The plastic follower on the end of a 25 kV switching probe can be knocked sideways as a worker feeds it into a bushing, and this pin stiffens it from inside. Measure from the end face of the copper rod that carries it. The rod has a 6 mm hole, 16 mm deep, whose first 10 mm lie in a thin spigot that can be closed on the pin. The follower is 12.4 mm across, is moulded round the pin, and ends 53 mm beyond the face. It shrinks as it cools, and its far end must not creep along the pin. An arc burns along the follower at each opening, so the pin must not conduct. Yearly need: 150,000.

Steel would be stiffer, but it would carry the live contact on into the arc. Pultruded glass-epoxy insulates, and its fibres all run along the pin, the right way for bending. It comes as 6 mm rod that fits the hole, so it is only sawn, with its tip turned.

It is 65 mm long: 16 in the copper and 49 beyond, which leaves 4 mm of plastic over the tip. The tip's edge is rounded 1 mm, so that it does not start a crack in the plastic.

Two ring grooves, 0.5 mm deep, give the moulded plastic something to lock into. They are 6 and 12 mm from the tip, because bending is least there; near the copper they would cut fibres where the pin works hardest.

The model, in OpenSCAD:

```openscad
// Reinforcing pin, along X, its tip towards +X.
// The copper rod's end face is at x = 140 (SPIGOT_END), not at 0; ROD_END is the foot of its spigot.

$fn = 96;

CUFF_X = 118;
ROD_END = CUFF_X + 12;
SPIGOT_END = ROD_END + 10;
PIN_D = 6;
PIN_DEPTH = 16;
PIN_L = 65;
PIN_ROUND = 1;
PIN_X = SPIGOT_END - PIN_DEPTH;
// ring grooves behind the pin's tip, which hold the follower's far end
KEYS = [6, 12];
KEY_R = 1.5;
KEY_DEPTH = 0.5;

// Half section: radius along x, length along y, with the tip's corner rounded.
module pin_profile() {
    difference() {
        hull() {
            square([PIN_D / 2, PIN_L - PIN_ROUND]);
            square([PIN_D / 2 - PIN_ROUND, PIN_L]);
            translate([PIN_D / 2 - PIN_ROUND, PIN_L - PIN_ROUND])
                circle(r = PIN_ROUND);
        }
        for (key = KEYS)
            translate([PIN_D / 2 - KEY_DEPTH + KEY_R, PIN_L - key])
                circle(r = KEY_R);
    }
}

module pin() {
    translate([PIN_X, 0, 0])
        rotate([0, 90, 0])
            rotate_extrude()
                pin_profile();
}

pin();
```
